Across the front of a choke's upper yoke, something must join the upper ends of three tie bars, each 40 mm wide and 3 mm proud of the core, and spread the pressure of three M8 bolts pulling 6 kN each. From the middle of the yoke's lower edge, the bolts in their 9.8 mm tubes lie 20 mm up, at 0 and 80 mm to both sides; bobbin ribs reach 1.5 mm above that edge, the yoke's top is at 38 mm, and a rating plate lies flat against the front. The part also passes earth to that plate through its clamped faces, may be up to 240 mm long, and is needed 2,000 times a year in cabinet air.

All contact faces lie in one plane, so a flat strip is enough and needs no bend. It is laser-cut from 2 mm galvanised sheet, which conducts earth through the clamped faces and resists cabinet air.

The strip is 220 mm long, 10 mm past the outer tie bars at each end. Its 32 mm height puts the upper edge level with the yoke's top and the lower edge 4.5 mm above the bobbin ribs.

The middle bolt has a 10.5 mm round hole that places the strip. The outer two have slots 20 mm long, so scatter in the bolt positions along the yoke does not hinder assembly.

The model, in CadQuery:

```python
"""Front clamp.

The origin is the middle of the strip's lower edge, on its back face and 6 mm above the yoke's lower edge. Y points up, Z to the front.
"""

import cadquery as cq

YOKE = 38
LIMB_H, BLOCK_H = 53.5, 50
GAP, YOKE_GAP = 1.5, 2  # 0.65 mH in the outer phases, 0.66 in the middle; 0.9 T at rated current
CORE_Z = 2  # clear of the mounting plate
WINDOW_Z = CORE_Z + YOKE
GAP_Z = WINDOW_Z + LIMB_H
LIMB_TOP = GAP_Z + GAP + BLOCK_H
YOKE_Z = LIMB_TOP + YOKE_GAP
BOLT_HOLE, BOLT_UP = 10.5, 20  # above each yoke's lower edge
HIGH_Z = YOKE_Z + BOLT_UP
SHEET = 2
BOLT_SLOT_L, BOLT_SLOT_X = 20, 83
CLAMP_L, CLAMP_H, CLAMP_Z = 220, 32, 153


def bolt_row(height):
    """A hole for the middle bolt and slots for the outer two."""
    hole = cq.Workplane("XY", origin=(0, height, 0)).circle(BOLT_HOLE / 2).extrude(SHEET)
    slots = (
        cq.Workplane("XY", origin=(0, height, 0))
        .pushPoints([(-BOLT_SLOT_X, 0), (BOLT_SLOT_X, 0)])
        .slot2D(BOLT_SLOT_L, BOLT_HOLE)
        .extrude(SHEET)
    )
    return hole.union(slots)


clamp = (
    cq.Workplane("XY")
    .box(CLAMP_L, CLAMP_H, SHEET, centered=(True, False, False))
    .cut(bolt_row(HIGH_Z - CLAMP_Z))
)

result = clamp
```
